- Lower half of the motor pod at the end of a spraying drone's arm. It houses the speed controller and helps to clamp the pod on the tube.
- Datum: rotor axis at the tube's centre height; x outward, z up.
- Tube: 50 mm, ending at x −56.
- Upper half meets it at z 0. Its rim is 164 mm wide round the motor and 84 mm round the tube, from x −132 to 88. Six M5 screws come from below at x −118 and −69 (y ±32.5) and x 64 (y ±44).
- Controller: 101 × 72 × 26 mm, from x −55 to 46, with M4 threads in its base at x 38, −6 and −50, y ±30. It needs air.
- A 1.5 mm aluminium plate lies under the floor, from x −58 to 48, y ±39, on the controller's screws. On rear arms the four screws at x 38 and −6 also hold the bracket of the atomiser's stalk.
- On rear arms a 12 mm hose leaves at x 63, y 0, and an M12 panel socket sits at x 63, y 21.
- Rotor lift: 490 N at x 0.
- Rain, spray and hosing from all sides.
- One design for all four arms: 4,000 a year.

Lift at the rotor tips the pod on its tube. Taken between saddles at x −105 and −69, the outer one carries 490 × 105 / 36 = 1.4 kN. I put that saddle in line with two of the screws, so each takes about 0.7 kN directly.

One die makes all four shells in A380, with 1.5 mm walls. The holes are drilled or cored on the same pattern, whether or not an arm carries a hose.

- The rim stops 0.25 mm short of the joint plane, so the screws grip the tube before the halves can touch.
- Wells of 10.6 mm run up to 6 mm below the joint. They sink the screw heads and keep the bosses from becoming solid lumps.
- The floor at z −36 leaves the controller's top at −8.5.
- Twenty slots of 7 × 4.5 mm in the sloping flanks open downward. They let air in, but they don't empty the shell: their lower edges lie 6 mm above the inside of the floor, and on rear arms the hose and the socket fill the other holes. So five 5 mm drains are cored through the floor. Three, at x −115, −95 and −78, y 0, empty the bays that the tube's saddles close off.
- The other two drains, at x −64.5, y ±14, stand on the step where the floor drops 4 mm from the controller to the tube. Rear arms rise outward by 4°, so the controller's water runs to this step. Drains beside the controller, at x −50, would leave the groove between the step and the outer saddle full, 4 mm deep. The two keep clear of that saddle, and of its middle, where it bends most. About 1 mm of water can stay in the shell's corners.

The model, in CadQuery:

```python
"""Pod bottom."""

import math
import cadquery as cq

SIDES = (1, -1)
tube_d = 50
pod_low_wall, pod_gap, pod_floor = 1.5, 0.5, -36
pod_inboard, tube_end, peg_x = -132, -56, -96
pod_bolts = [(x, s * y) for x, y in ((-118, 32.5), (-69, 32.5), (64, 44)) for s in SIDES]
pod_head_low = [((88, 0, 0), (88, 30, 0), (75, 0, -36)), ((88, 38, 0), (40, 82, 0), (32, 70, -36)),
                ((40, 82, 0), (-35, 82, 0), (0, 81.8, -10)), ((-35, 82, 0), (-82, 40, 0), (-32, 76, -36)),
                ((40, 81.8, -10), (-35, 81.8, -10), (0, 50, -36)), ((-82, 0, 0), (-82, 30, 0), (-78, 0, -36)),
                ((0, 0, pod_floor), (9, 0, pod_floor), (0, 9, pod_floor))]
pod_neck_low = [((pod_inboard, 0, 0), (pod_inboard, 9, 0), (pod_inboard + 9, 0, -40)), ((-100, 42, 0), (-50, 42, 0), (-50, 41, -40)),
                ((-100, 41.5, -15), (-50, 41.5, -15), (-50, 20, -40)), ((-100, 0, -40), (-50, 0, -40), (-50, 9, -40)), ((-60, 0, 0), (-60, 9, 0), (-64, 0, -40))]
pod_vent_x, pod_vent_y = range(-24, 33, 14), (59, 70)
pod_drains = [(-115, 0), (-95, 0), (-78, 0), (-64.5, 14), (-64.5, -14)]  # one in each bay between the saddles, two on the floor's step
mount_screws = [(x, side * 30) for x in (38, -6, -50) for side in SIDES]  # the first four also hold a stalk's bracket
hose_exit, lead_exit = (63, 0), (63, 21)


def rounded_prism(x, y, w, h, r, start, end, draft):
    """A rounded rectangle from start up to end; it leans in by the draft toward end."""
    lean = (end - start) * math.tan(math.radians(draft))
    base = cq.Sketch().rect(w, h).vertices().fillet(r)
    tip = cq.Sketch().rect(w - 2 * lean, h - 2 * lean).vertices().fillet(r - lean)
    return (
        cq.Workplane(origin=(x, y, start))
        .placeSketch(base, tip.moved(cq.Location(cq.Vector(0, 0, end - start))))
        .loft(ruled=True)
    )


def discs(d, points, start, end, draft=0):
    """Round prisms at the points, from start up to end."""
    return cq.Workplane(origin=(0, 0, start)).pushPoints(points).circle(d / 2).extrude(end - start, taper=draft)


def faceted(facets, radius, inset=0):
    """A convex body under mirrored facets of three points each, its edges rounded, moved in by inset."""
    facets = [[cq.Vector(x, y * side, z) for x, y, z in facet] for facet in facets for side in SIDES]
    corners = [p for facet in facets for p in facet]
    middle = sum(corners, cq.Vector()) * (1 / len(corners))
    core, done = cq.Workplane(origin=(0, 0, -75)).rect(400, 400).extrude(100), []
    for a, b, c in facets:
        normal = (b - a).cross(c - a).normalized()
        if normal.dot(a - middle) < 0:
            normal = normal * -1
        if all((normal - other).Length > 1e-6 for other in done):
            plane = cq.Plane(origin=a - normal * radius, normal=normal)
            core = core.cut(cq.Workplane(plane).rect(1000, 1000).extrude(500))
            done.append(normal)
    hollow = core.solids().val().shell([], radius - inset)
    skin = max(hollow.Shells(), key=lambda s: s.BoundingBox().DiagonalLength)
    return cq.Workplane(obj=cq.Solid.makeSolid(skin))


def pod_body(inset):
    return faceted(pod_head_low, 4, inset).union(faceted(pod_neck_low, 4, inset))


def pod_half():
    """A shell with saddles for the tube and bosses for the pinch bolts."""
    inside = cq.Workplane()
    for x in (-105, peg_x + 10, -69):
        saddle = cq.Workplane(origin=(x, 0, -54)).rect(4, 76 if x > -80 else 90).extrude(54, taper=0.9)
        inside = inside.add(saddle) if not inside.objects else inside.union(saddle)
    r = 7.7
    for x, y in pod_bolts:  # those in the neck run out into its wall
        low, high = sorted((y - r * y / abs(y), y * (1.6 if x < -100 else 1) + r * y / abs(y)))
        inside = inside.union(rounded_prism(x, (low + high) / 2, 2 * r, high - low, r - 0.1, -54, 0, 0.9))
    inside = inside.intersect(pod_body(pod_low_wall / 2))

    above = cq.Workplane(origin=(0, 0, -pod_gap / 2)).rect(600, 600).extrude(100)
    tube_room = cq.Workplane("YZ", origin=(-220, 0, 0)).circle(tube_d / 2).extrude(tube_end + 220)
    return pod_body(0).cut(pod_body(pod_low_wall)).union(inside).cut(above).cut(tube_room)


pod_well = -6

shell = pod_half().cut(discs(10.6, pod_bolts, -42, pod_well, 0.8))
for x in pod_vent_x:
    for y in pod_vent_y:
        for s in SIDES:
            shell = shell.cut(rounded_prism(x, s * y, 7, 4.5, 1, -40, -8, 0.8))
shell = (
    shell.cut(discs(16, [hose_exit], pod_floor - 1, pod_floor + 5, 1.5))
    .cut(discs(12.5, [lead_exit], pod_floor - 1, pod_floor + 5, 1.5))
    .cut(discs(5, pod_drains, -41, -33, 0.8))
    .cut(discs(5.5, pod_bolts, -8, 0))
    .cut(discs(4.5, mount_screws, pod_floor, pod_floor + 4))
)

result = shell
```
